Under the left side of a foam drone a well gives access to a steering servo. Fill that well, flush with the belly, so that a mechanic can open it without tools.

Coordinates in mm: u outboard along the elevon's hinge line, v aft, heights from that line.
- Well, straight-walled, with corners (-42.5, -17), (-33, -17), (-24, -24.5), (-17, -24.5), (-13, -12), (-13, 6), (-17, 13.5), (-24, 13.5), (-33, 6), (-42.5, 6).
- Servo's underside: 6 below the line.
- A strap 7 wide and 37 long crosses the servo along v, centred on (-21, -5.5); its screw heads reach 9.8 below the line.
- Belly skin: 16 to 32 below the line.
- Beside the wall at u = -42.5 the body has a finger dimple, centred on v = -5.5, reaching up to 9 below the line. At the skin it is about 17 wide and reaches 13 out from that wall; it narrows to 14 wide and 11 out at its top.

It carries no load but its own weight and the wind. Yearly need: 1,500.

With no load to carry, the cover can be a plain plug held by friction. It is moulded from polypropylene bead foam like the body around it, and made 0.25 mm larger than the well on every side, so that it grips without a catch or screw.

Its outer face follows the belly, and its top stops at the servo's underside. Over the strap it is cut back to 10.2 mm below the hinge line, which clears the screw heads by 0.4 mm; without that they would push the plug out of flush.

A tight plug needs something to pull on. In the wall beside the body's dimple there is a recess 16 mm wide and 6 mm deep, which starts 22 mm below the hinge line. A fingertip goes up the dimple, hooks into the recess and draws the plug down by the foam left below it, about 9 mm thick.

The part in FreeCAD (millimetres):

```python
"""Left servo cover, where it sits in the aircraft: x from the middle out along the left wing, y from the nose aft, z up from the belly.

HINGE brings the brief's u, v and heights there: the hinge line lies at z = 38, swept back 25 degrees, with u = v = 0 at x = 70, y = 288.
"""

import math
import FreeCAD as App
import Part
from FreeCAD import Vector

WING_Z = 33  # the wing plane, where the body's shells and the foam moulds part
BODY_ROWS = [
    (0, 0, 336, 36, 33, 95, 32.7, 32.6),
    (19, 2, 334, 35, 32, 86, 32, 31.5),
    (35, 8, 326, 32, 29, 64, 30, 28),
    (48, 17, 316, 28, 26, 46, 27, 22.5),
    (58, 30, 306, 23, 22, 36, 23, 17),
    (66, 46, 296, 18.5, 17, 30, 18, 11),
    (74, 66, 289, 15.2, 11, 28, 14.5, 8),
    (84, 84, 286, 13.2, 8, 26, 12.2, 6),
    (98, 96, 285, 12, 7, 26, 10.5, 5),
]
CROWN_Y, KEEL_Y = (110, 250), (140, 260)  # where front height and depth run over into the rear ones
TAIL_EDGE = 2.5
HINGE_AT, HINGE_SWEEP, HINGE_Z = (70, 288), 25, 38
SERVO_U, SERVO_V, SERVO_T = (-42.5, -20.5), (-17, 6), 12
SERVO_MIDDLE = sum(SERVO_V) / 2
SERVO_WELL = [(-42.5, -17), (-33, -17), (-24, -24.5), (-17, -24.5), (-13, -12), (-13, 6), (-17, 13.5), (-24, 13.5), (-33, 6), (-42.5, 6)]
SERVO_GRIP_DEPTH = 6
SERVO_GRIP_Z = (16, 30)
STRAP_U = -21
STRAP_WIDTH = 7
STRAP_T = 2
STRAP_Z = -SERVO_T / 2 - STRAP_T
GRIP = 0.25
FINGER_WIDTH = 18


def cos(a):
    return math.cos(math.radians(a))


HINGE = App.Placement(Vector(*HINGE_AT, HINGE_Z), App.Rotation(Vector(0, 0, 1), HINGE_SWEEP))


def block(x, y, z):
    return Part.makeBox(x[1] - x[0], y[1] - y[0], z[1] - z[0], Vector(x[0], y[0], z[0]))


def about(middle, size):
    return middle - size / 2, middle + size / 2


def ease(u):
    u = min(max(u, 0), 1)
    return u * u * (3 - 2 * u)


def bulge(u, fullness):
    return (1 - (1 - min(max(u, 0), 1)) ** fullness) ** (1 / fullness)


def aerofoil(nose, tail, top, bottom, place, wrap, count=16):
    """One curve from the upper trailing edge round the nose to the lower; its points crowd at the nose."""
    ys = [nose + (tail - nose) * (1 - cos(wrap * k / count)) / (1 - cos(wrap)) for k in range(1, count + 1)]
    points = [place(y, top(y)) for y in ys[::-1]] + [place(nose, 0)] + [place(y, -bottom(y)) for y in ys]
    curve = Part.BSplineCurve()
    curve.interpolate(Points=points, Parameters=[float(k) for k in range(len(points))])
    return Part.Wire([curve.toShape(), Part.LineSegment(points[-1], points[0]).toShape()])


def body_section(x, nose, tail, top_front, top_rear, slope, keel_front, keel_rear):
    def side(front, rear, between, nose_run, tail_run):
        def height(y):
            full = front + (rear - front) * ease((y - between[0]) / (between[1] - between[0]))
            return (TAIL_EDGE + (full - TAIL_EDGE) * bulge((tail - y) / tail_run, 1.6)) * bulge((y - nose) / nose_run, 2.2)
        return height

    top = side(top_front, top_rear, CROWN_Y, 2 * top_front + 12, slope)
    keel = side(keel_front, keel_rear, KEEL_Y, 2.9 * keel_front + 8, 2.5 * keel_rear + 10)
    return aerofoil(nose, tail, top, keel, lambda y, z: Vector(x, y, WING_Z + z), 170, 18)


def body_skin():
    rows = [(-r[0], *r[1:]) for r in BODY_ROWS[:0:-1]] + BODY_ROWS
    return Part.makeLoft([body_section(*r) for r in rows], True, False, False, 8)  # solid, smooth, open, degree up to 8


def hatch(corners, z0, z1, more):
    points = [Vector(x, y, z0) for x, y in corners]
    outline = Part.Face(Part.makePolygon(points + points[:1]))
    return outline.makeOffset2D(more, join=2).extrude(Vector(0, 0, z1 - z0))


def servo_plug_in():
    recess = block((SERVO_U[0] - 2, SERVO_U[0] + SERVO_GRIP_DEPTH), about(SERVO_MIDDLE, FINGER_WIDTH - 2), (SERVO_GRIP_Z[0] - HINGE_Z, 0))
    under_strap = block((STRAP_U - STRAP_WIDTH / 2 - 1, 0), about(SERVO_MIDDLE, 50), (STRAP_Z - 2.2, 0))
    plug = hatch(SERVO_WELL, -HINGE_Z, -SERVO_T / 2, GRIP).cut(recess).cut(under_strap)
    return plug.transformed(HINGE.toMatrix())


def make_left_servo_cover():
    return body_skin().common(servo_plug_in()).removeSplitter()


result = make_left_servo_cover()
Part.show(result)
```
